- Job: a small cover over the opening through which cleaners pull the roller brush out of a floor robot. They must remove it with bare hands.
- Datum: x outward from the robot's middle, y rearward of the wheel axle, z above the floor.
- Opening in the side panel: y = 96 to 190, from the panel's lower edge at z = 22 up to z = 120, upper corners of 6 mm radius. The panel's faces are at x = 243 and 246.
- Behind it stands the steel edge of the base plate: outer face x = 242, up to z = 120, 3 mm thick, with two 6.5 mm holes at y = 108 and 178, z = 110. The plate's underside is at z = 90.
- Below z = 90 the space behind must stay open in the middle for the brush.
- Shoes kick its lower edge inward. Dust and damp floors.
- 250 a year, in the panel's colour.

Pegs, ribs and pockets on a hand-sized plate, 250 times a year, point to laser-sintered PA12, painted to match the panel.

The plate is 3 mm thick and flush with the panel, with a 0.5 mm gap round it. A 1 mm pad behind its upper part bears on the steel edge. Two 6 mm pegs, 5 mm long with chamfered tips, drop into the 6.5 mm holes and locate it.

The edge is steel, so two 10 x 3 mm magnets between the pegs are enough to hold it. Their pockets leave 1 mm of skin outside.

Magnets alone would let a kick at the hem tip the hatch inward. Two 3 mm ribs therefore reach 20 mm in under the base plate, 0.3 mm below it, and press up against it when the hem is pushed. They stand near the sides, clear of the brush. The hem is left free, so a finger under it pulls the hatch off.

The part in build123d (millimetres):

```python
"""Brush hatch. Two pegs place it on the base plate's flange and two magnets hold it; its ribs bear under the plate. A finger under its hem pulls it off."""

from build123d import *

MIN = (Align.CENTER, Align.CENTER, Align.MIN)
MAX = (Align.CENTER, Align.CENTER, Align.MAX)
WALL = 3  # of every cover
HEM_Z = 22  # lower edge of the covers
FLANK_X = 246
FLAP_Y, FLAP_TOP, FLAP_GAP = (96, 190), 120, 0.5  # brush hatch in the left side panel
FLAP_PEGS, FLAP_MAGNETS, PEG_D, MAGNET = ((108, 110), (178, 110)), ((128, 110), (158, 110)), 6, (10, 3)
BASE_Z = 90
BASE_T = 3
LEAD_IN = 0.5  # half the chamfer on the pegs' tips
DECK_Z = BASE_Z + BASE_T


def outline(*corners, inset=0):
    """A polygon through (x, y) or (x, y, corner radius), set in by so much all round."""
    with BuildSketch() as shape:
        Polygon(*[c[:2] for c in corners], align=None)
        for x, y, radius in (c for c in corners if len(c) > 2):
            fillet(shape.vertices().sort_by_distance((x, y, 0))[0], radius)
        if inset:
            offset(amount=-inset, kind=Kind.INTERSECTION)
    face = shape.face()
    return face if face.normal_at().Z > 0 else -face


def holes(places, d, depth=None, plane=Plane.XY):
    """Bores at (x, y) of the plane: so deep against its normal, or right through."""
    with Locations(plane), Locations(*places):
        Cylinder(d / 2, depth or 2000, align=MAX if depth else Align.CENTER, mode=Mode.SUBTRACT)


def posts(places, d, height, plane=Plane.XY):
    with Locations(plane), Locations(*places):
        Cylinder(d / 2, abs(height), align=MIN if height > 0 else MAX)


def prism(plane, shape, start, end, mode=Mode.ADD):
    """The shape, drawn on the plane, between two distances from it."""
    with BuildPart() as part:
        with BuildSketch(plane.offset(start)):
            add(shape)
        extrude(amount=end - start)
    add(part.part, mode=mode)


def flap_outline(inset=0, hem=HEM_Z):
    front, rear = FLAP_Y[0] + inset, FLAP_Y[1] - inset
    return outline((front, hem), (rear, hem), (rear, FLAP_TOP - inset, 6 - inset), (front, FLAP_TOP - inset, 6 - inset))


FLANGE_X = FLANK_X - WALL - 1  # outer face of the base plate's flanges

inner, (front, rear) = FLANK_X - WALL, FLAP_Y
with BuildPart() as hatch:
    prism(Plane.YZ, flap_outline(FLAP_GAP), inner, FLANK_X)
    prism(Plane.YZ, flap_outline(2, DECK_Z + 5), FLANGE_X, inner)
    for y in (front + 2, rear - 5):
        prism(Plane.XZ, outline((inner, HEM_Z + 15), (inner, BASE_Z - 0.3), (inner - 20, BASE_Z - 0.3), (inner - 20, BASE_Z - 6)), -y - 3, -y)
    posts(FLAP_PEGS, PEG_D, -5, Plane.YZ.offset(FLANGE_X))
    chamfer(hatch.edges().filter_by(GeomType.CIRCLE).group_by(Axis.X)[0], 2 * LEAD_IN)
    holes(FLAP_MAGNETS, MAGNET[0] + 0.2, MAGNET[1], Plane.YZ.offset(FLANGE_X + MAGNET[1]))

result = hatch.part
```
